The magnet ring of an outer-rotor motor has to be joined to its shaft, behind a stator 80 mm across whose winding stands 2.5 out of its rear face; heights run back from that face. The ring is a steel yoke, 85 in the bore and 88.5 outside, ending at 4, with 42 magnets of 16 x 5 x 2 in it that end at 0 and need even spacing; the shaft has a shoulder at 3.2 and then a 10.03 seat with a 3 mm key up to 8.6, where a brake hub follows. A fixed brake plate with a 39 bore begins at 5.8 and the housing bore is 89.5. The part passes 6.2 N m at peak, turns at up to 1,800 rpm, should be light, and is needed 1,500 times a year.

Between winding and brake plate there are only 3.3 mm, so the disc is a web 2 thick, from 3.2 to 5.2. Aluminium 7075-T6 keeps it light. It is turned and then milled.

- A rim of 85.04 centres the yoke with a light press, and a flange of 88.5 stops it. Three cross holes take 1.5 spring pins that carry the torque.
- The rim reaches 1.5 past the magnets' ends and is cut into 42 seats 5.1 wide. The fingers between them, about 1 mm wide, space the magnets, and the floors stop them at the right height.
- Six windows of 20 save about 11 g and leave 7 mm of web between them.
- The hub is 18 across and 5.4 long, with a press fit and a keyway. The key has round ends and starts 0.2 behind the shoulder, so 3.7 of its straight flank bears in the hub, 1.2 high. If it carried the whole peak alone, 1,240 N at the shaft's surface, that flank would see about 280 MPa, a little over half the yield of this alloy.

The model, in CadQuery:

```python
"""Rotor disc. z = 0 is the foot of the rim, 1.5 ahead of the stator's rear face, and z runs back: take 1.5 off for the brief's heights."""

from math import cos, radians, sin
import cadquery as cq


def polar(radius, angle):
    return radius * cos(radians(angle)), radius * sin(radians(angle))


def circle_of(diameter, count, start=0):
    return [polar(diameter / 2, start + 360 * i / count) for i in range(count)]


def height(steps, count=None):
    """Turned faces are lists of (diameter, length), from the bottom up: the height of the first so many."""
    return sum(length for _, length in steps[:count])


EDGE = 0.2
LOCATING_FIT = 0.04
STATOR_H = 16
POLES = 42
MAGNET_T = 2
MAGNET_W = 5
FINGER_H = 1.5
YOKE_D, YOKE_BORE, YOKE_H, SHAFT_D = 88.5, 85, 20, 10
ROTOR_OUT = [(YOKE_BORE + LOCATING_FIT, YOKE_H - STATOR_H + FINGER_H), (YOKE_D, 1.2), (18, 3.4)]
ROTOR_IN = [(81, 4.7), (SHAFT_D, 5.4)]
ROTOR_WINDOW_D, ROTOR_WINDOWS = 20, circle_of(54, 6, 30)
YOKE_PIN_D, YOKE_PIN_L, YOKE_PIN_ANGLES, YOKE_PIN_DROP = 1.5, 4, (0, 120, 240), 2
KEY_W = 3
KEY_HUB = 1.4
MAGNET_PLAY = 0.1

(rim_d, rim_h), (flange_d, flange_h), (hub_d, hub_h) = ROTOR_OUT
recess_d, recess_h = ROTOR_IN[0]
smallest, largest = cq.selectors.RadiusNthSelector(0), cq.selectors.RadiusNthSelector(-1)

disc = (
    cq.Workplane("XY")
    .circle(rim_d / 2).extrude(rim_h)
    .faces(">Z").workplane().circle(flange_d / 2).extrude(flange_h)
    .faces(">Z").workplane().circle(hub_d / 2).extrude(hub_h)
    .faces("<Z").workplane().hole(recess_d, recess_h)
    .faces(">Z").workplane().hole(SHAFT_D)
)

# Both ends of the bore, both edges of the flange, the foot of the rim, the top of the hub
disc = disc.edges("%CIRCLE").edges(smallest).chamfer(EDGE)
disc = disc.edges("%CIRCLE").edges(largest).chamfer(EDGE)
disc = disc.edges("<Z").chamfer(EDGE)
disc = disc.faces(">Z").edges(largest).chamfer(EDGE)

# The fingers between these seats space the magnets, and the floors stop them.
magnet_seats = (
    cq.Workplane("XY")
    .polarArray((YOKE_BORE - MAGNET_T) / 2, 0, 360, POLES)
    .slot2D(MAGNET_T + 1 + MAGNET_W + MAGNET_PLAY, MAGNET_W + MAGNET_PLAY)
    .extrude(FINGER_H)
)
windows = (
    cq.Workplane("XY")
    .pushPoints(ROTOR_WINDOWS)
    .circle(ROTOR_WINDOW_D / 2)
    .extrude(height(ROTOR_OUT))
)
disc = disc.cut(magnet_seats).cut(windows)

yoke_pin = (
    cq.Workplane("YZ", origin=(YOKE_D / 2 - EDGE, 0, height(ROTOR_OUT, 1) - YOKE_PIN_DROP))
    .circle(YOKE_PIN_D / 2)
    .extrude(-(YOKE_PIN_L + 1))
)
for angle in YOKE_PIN_ANGLES:
    disc = disc.cut(yoke_pin.rotate((0, 0, 0), (0, 0, 1), angle))

keyway = cq.Workplane("XY").box(
    SHAFT_D / 2 + KEY_HUB, KEY_W, height(ROTOR_OUT), centered=(False, True, False)
)
result = disc.cut(keyway)
```
